A small servo motor drives the wrist of a welding robot by toothed belt. This part fixes the motor to the housing and lets the belt be tightened.

Origin: motor axis on the housing's seat; x along the belt, z up, y outward, mm.
- Motor: 60 square flange behind the seat plane, spigot 50 diameter and 3 high, four M4 threads on a 70 circle at 45°
- Housing: recess x ±50, z ±34, corner radius 7, with M4 threads at x ±40, z ±25
- Belt adjustment: ±1.5 along x
- A cover lies at y 8 over the screw heads, which are 4 high
- Belt pull: up to 250 N on the shaft
- Dry, closed room; no loose burrs near the belt
- 600 a year

Between seat and cover there are 8 mm, and the M4 heads take 4. A 3 mm plate leaves 1 mm free; a 4 mm one would bring the heads against the cover. Steel keeps so thin a plate stiff, and a laser cuts every feature in one pass.

The plate is 94 × 64, so it can slide 3 mm each way in the recess, more than the 1.5 asked. The four slots are 4.5 wide and 3 longer than that, which gives the ±1.5 asked for. Their screws, at about 4 kN each and 0.15 friction, hold 2.4 kN against a belt pull of 250 N.

The middle hole is 50.3. The spigot is 3 high, so it ends flush with the plate. Four 4.5 mm holes take the motor's screws. After cutting, the plate is tumbled to remove burrs and then zinc plated.

The part in build123d (millimetres):

```python
"""J5 motor plate, drawn flat: the housing's seat on z = 0, x along the belt, y up, z outward."""

import math
from dataclasses import dataclass
from build123d import *

FOREARM = 1050
METRIC = {3: (0.5, 3.4, 5.5, 2.5), 4: (0.7, 4.5, 7, 3), 5: (0.8, 5.5, 8.5, 4), 6: (1, 6.6, 10, 5), 8: (1.25, 9, 13, 6), 10: (1.5, 11, 16, 8), 12: (1.75, 13.5, 18, 10)}
CUT = Mode.SUBTRACT


def ring(pcd, count, first=0, centre=(0, 0)):
    return [polar(pcd / 2, first + 360 * k / count, centre) for k in range(count)]


def polar(r, angle, centre=(0, 0)):
    return centre[0] + r * math.cos(math.radians(angle)), centre[1] + r * math.sin(math.radians(angle))


def box(u0, u1, v0, v1, r=0):
    return [(u0, v0, r), (u1, v0, r), (u1, v1, r), (u0, v1, r)]


def corners(u, v, centre=(0, 0)):
    return [(centre[0] + a * u, centre[1] + b * v) for a, b in ((-1, -1), (1, -1), (1, 1), (-1, 1))]


def point(axis, level, u=0, v=0):
    """The point at that level along the axis; u and v are the other two coordinates in the order x, y, z."""
    return Vector({"X": (level, u, v), "Y": (u, level, v), "Z": (u, v, level)}[axis[-1]])


def toward(way):
    return point(way, -1 if way[0] == "-" else 1) if isinstance(way, str) else Vector(way).normalized()


def spot(way, level, u=0, v=0):
    """The place at that point whose z looks along the way."""
    return Plane(point(way, level, u, v), x_dir=(0, 1, 0) if way[-1] == "X" else (1, 0, 0), z_dir=toward(way)).location


def rounded(points, radii):
    """A closed wire through the points, each corner with its radius."""
    bends = []
    for a, b, c, r in zip(points[-1:] + points[:-1], points, points[1:] + points[:1], radii):
        u, v = (a - b).normalized(), (c - b).normalized()
        half = math.radians(u.get_angle(v)) / 2
        bends.append((b + u * (r / math.tan(half)), b + (u + v).normalized() * (r / math.sin(half) - r), b + v * (r / math.tan(half))) if r else (b, b, b))
    edges = []
    for bend, after, r in zip(bends, bends[1:] + bends[:1], radii):
        if r:
            edges.append(Edge.make_three_point_arc(*bend))
        if (after[0] - bend[2]).length > 1e-6:
            edges.append(Edge.make_line(bend[2], after[0]))
    return Wire(edges)


def sketch(axis, level, outline):
    """A face across the axis from corners (u, v) or (u, v, radius)."""
    return Face(rounded([point(axis, level, *p[:2]) for p in outline], [(*p, 0)[2] for p in outline]))


def half_section(axis, profile, centre=(0, 0)):
    """A face beside the axis from corners (r, level) or (r, level, radius)."""
    return Face(rounded([point(axis, p[1], centre[0] + p[0], centre[1]) for p in profile], [(*p, 0)[2] for p in profile]))


def broken(solid, axis, rims):
    """Rounds the rims of a solid: (level, radius)."""
    for level, r in rims:
        if r:
            solid = solid.fillet(r, [e for e in solid.edges() if abs(e.center().dot(toward(axis)) - level) < 1e-4])
    return solid


def slab(axis, start, end, outline, mode=Mode.ADD, edge=(0, 0)):
    """Extrudes an outline from start to end; edge rounds the rims at the two ends."""
    add(broken(Solid.extrude(sketch(axis, start, outline), point(axis, end - start)), axis, zip((start, end), edge)), mode=mode)


def rods(axis, start, end, d, places=((0, 0),), mode=Mode.ADD):
    add([Solid.make_cylinder(d / 2, abs(end - start), Plane(point(axis, min(start, end), *p), z_dir=toward(axis))) for p in places], mode=mode)


@dataclass
class Flat:
    """A milled face or pocket inside an outline, from its floor up to its mouth."""
    name: str
    way: str
    floor: float
    mouth: float
    outline: list

    def tools(self):
        return [Solid.extrude(sketch(self.way, self.floor, self.outline), point(self.way, self.mouth - self.floor))]


@dataclass
class Holes:
    """Holes from a level down. kind: drill, ream or tap; sunk: (diameter, height) of a counterbore above the level; frame: where a slanted face lies."""
    name: str
    way: str
    level: float
    places: list
    d: float
    depth: float
    kind: str = "drill"
    through: bool = False
    sunk: tuple = None
    pitch: float = None
    frame: Location = None

    def __post_init__(self):
        if self.kind == "tap":
            self.pitch = self.pitch or METRIC[self.d][0]
        self.drill = round(self.d - {"tap": self.pitch, "ream": 0.2, "drill": 0}[self.kind], 2)
        self.drilled = self.depth + (0 if self.through else {"tap": 3 * (self.pitch or 0), "ream": 0.6, "drill": 0}[self.kind])

    def spots(self, above=0):
        return [(self.frame or Location()) * spot(self.way, self.level, *p) * Pos(0, 0, above) for p in self.places]

    def tools(self):
        r, core = self.d / 2, self.drill / 2
        top = [(0, self.sunk[1]), (self.sunk[0] / 2, self.sunk[1]), (self.sunk[0] / 2, 0), (r, 0)] if self.sunk else [(0, 1), (r, 1)]
        wide = self.depth if self.kind == "tap" else self.drilled
        pilot = [(core, level) for level in sorted({-wide, -self.drilled}, reverse=True) if core < r]
        tip = [(0, -self.depth)] if self.through else [*pilot, (0, -self.drilled - core * math.tan(math.radians(31)))]
        tool = spindle([*top, (r, -wide), *tip])
        return [place * tool for place in self.spots()]

    def threads(self):
        return [{"male": False, "d": self.d, "pitch": self.pitch, "from": list(a.position), "to": list(b.position)} for a, b in zip(self.spots(), self.spots(-self.depth))] if self.kind == "tap" else []


def spindle(profile):
    return Solid.revolve(half_section("Z", profile), 360, Axis.Z)


def clear(d):
    return METRIC[d][1]


BIG_SPIGOT, BIG_PCD = 110, 145  # 130 frame servo motor
SMALL_SPIGOT, SMALL_PCD = 50, 70  # 60 frame servo motor
PLATE_Y = 49
BELT_PITCH, PULLEY_TEETH, J5_BELT, J6_BELT = 3, 30, 501, 645
J5_MOTOR, J6_MOTOR = ((FOREARM - (length - BELT_PITCH * PULLEY_TEETH) / 2, 0) for length in (J5_BELT, J6_BELT))
J5_PLATE_SCREWS, J6_PLATE_SCREWS = corners(40, 25, J5_MOTOR), corners(31, 25, J6_MOTOR)


def tapped(way, level, places, d, depth, pitch=None):
    """Plain tapped holes of a bought unit."""
    return Holes("threads", way, level, places, d, depth, "tap", pitch=pitch)


@dataclass(frozen=True)
class Key:
    width: float
    length: float
    seat: float  # depth in the shaft
    way: float  # depth in the hub

    def outline(self, z):
        return box(-self.width / 2, self.width / 2, z, z + self.length, self.width / 2)

    def keyseat(self, d, z, name="keyseat"):
        return Flat(name, "+X", d / 2 - self.seat, d / 2 + 1, self.outline(z))

    def keyway(self, d):
        return box(0, d / 2 + self.way, -self.width / 2, self.width / 2)

    def place(self, frame, d, z):
        return frame * Pos(d / 2 - self.seat, 0, z)

    def top(self, d):
        return d / 2 - self.seat + self.width


BIG_KEY, J4_KEY, SMALL_KEY = Key(6, 28, 3.5, 2.8), Key(5, 20, 3, 2.3), Key(2, 8, 1.2, 1)
SHAFT_D, SHOULDER_D, PULLEY_Y, SHAFT_END_Y, END_THREAD = 8, 10, 52.5, 61.5, 8.5


@dataclass(frozen=True)
class Servo:
    name: str
    frame: float
    spigot: float
    pcd: float
    body: float
    cap: float
    shaft: float
    reach: float
    grams: float
    key: Key
    key_z: float
    end: tuple = None  # diameter and depth of the thread in the shaft's end
    shoulder: tuple = None  # diameter of the shaft behind its shoulder, and where that lies
    thread: int = 0  # of the flange's holes, if they are tapped; such a motor carries a pulley

    @property
    def big(self):
        return self.frame > 100

    @property
    def flange(self):
        return 12 if self.big else 8

    @property
    def pilot(self):
        return 6 if self.big else 3

    def holes(self):
        return ring(self.pcd, 4, 45)

    def end_thread(self):
        return tapped("+Z", self.reach, [(0, 0)], *self.end)

    def plugs(self):
        """Mouths of the power and the encoder plug."""
        if self.big:
            return Vector(0, self.frame / 2 + 16, 26 - self.body), Vector(0, 0.36 * self.frame + 14, -self.body - self.cap / 2)
        return tuple(Vector(0, self.frame / 2 - 1, -self.body - self.cap * k) for k in (0.27, 0.75))


BELT_SHAFT = dict(shaft=SHAFT_D, reach=SHAFT_END_Y - PLATE_Y, key=SMALL_KEY, key_z=PULLEY_Y - PLATE_Y + 0.5, end=(3, END_THREAD), shoulder=(SHOULDER_D, PULLEY_Y - PLATE_Y))
SERVOS = {
    "J1": Servo("AC servo motor 200 V 1.3 kW at 1500 rpm, 4500 at most, 130 frame, 24 V brake, absolute encoder, with oil seal", 130, BIG_SPIGOT, BIG_PCD, 122, 44, 22, 50, 8200, BIG_KEY, 20, (8, 20), (28, 18)),
    "J2": Servo("AC servo motor 200 V 2 kW at 2000 rpm, 5000 at most, 130 frame, 24 V brake, absolute encoder, with oil seal", 130, BIG_SPIGOT, BIG_PCD, 162, 28, 22, 50, 10200, BIG_KEY, 20, (8, 20)),
    "J3": Servo("AC servo motor 200 V 1 kW at 2000 rpm, 4500 at most, 130 frame, 24 V brake, absolute encoder, with oil seal", 130, BIG_SPIGOT, BIG_PCD, 96, 34, 22, 50, 6500, BIG_KEY, 20, (8, 20)),
    "J4": Servo("AC servo motor 200 V 400 W at 3000 rpm, 6000 at most, 60 frame, 24 V brake, absolute encoder, with oil seal", 60, SMALL_SPIGOT, SMALL_PCD, 94, 28, 14, 30, 1700, J4_KEY, 8),
    "J5": Servo("AC servo motor 200 V 200 W at 3000 rpm, 6000 at most, 60 frame, 24 V brake, absolute encoder", 60, SMALL_SPIGOT, SMALL_PCD, 72, 28, grams=1300, thread=4, **BELT_SHAFT),
    "J6": Servo("AC servo motor 200 V 100 W at 3000 rpm, 6000 at most, 40 frame, 24 V brake, absolute encoder", 40, 30, 46, 78, 28, grams=700, thread=3, **BELT_SHAFT),
}


def about(places, centre, mirror=1):
    return [(u - centre[0], mirror * (v - centre[1])) for u, v in places]


MOTOR_PLATE_T, SLOT = 3, 3  # the slots let the belt be tensioned
MOTOR_PLATES = {"J5": (box(-47, 47, -32, 32, 5), about(J5_PLATE_SCREWS, J5_MOTOR)), "J6": (box(-38, 38, -32, 32, 5), about(J6_PLATE_SCREWS, J6_MOTOR))}


def slots(axis):
    w = clear(4) / 2
    return [box(u - w - SLOT / 2, u + w + SLOT / 2, v - w, v + w, w) for u, v in MOTOR_PLATES[axis][1]]


axis = "J5"

m = SERVOS[axis]
with BuildPart() as plate:
    slab("Z", 0, MOTOR_PLATE_T, MOTOR_PLATES[axis][0])
    rods("Z", 0, MOTOR_PLATE_T, m.spigot + 0.3, mode=CUT)
    rods("Z", 0, MOTOR_PLATE_T, clear(m.thread), m.holes(), CUT)
    for slot in slots(axis):
        slab("Z", 0, MOTOR_PLATE_T, slot, CUT)

result = plate.part
```
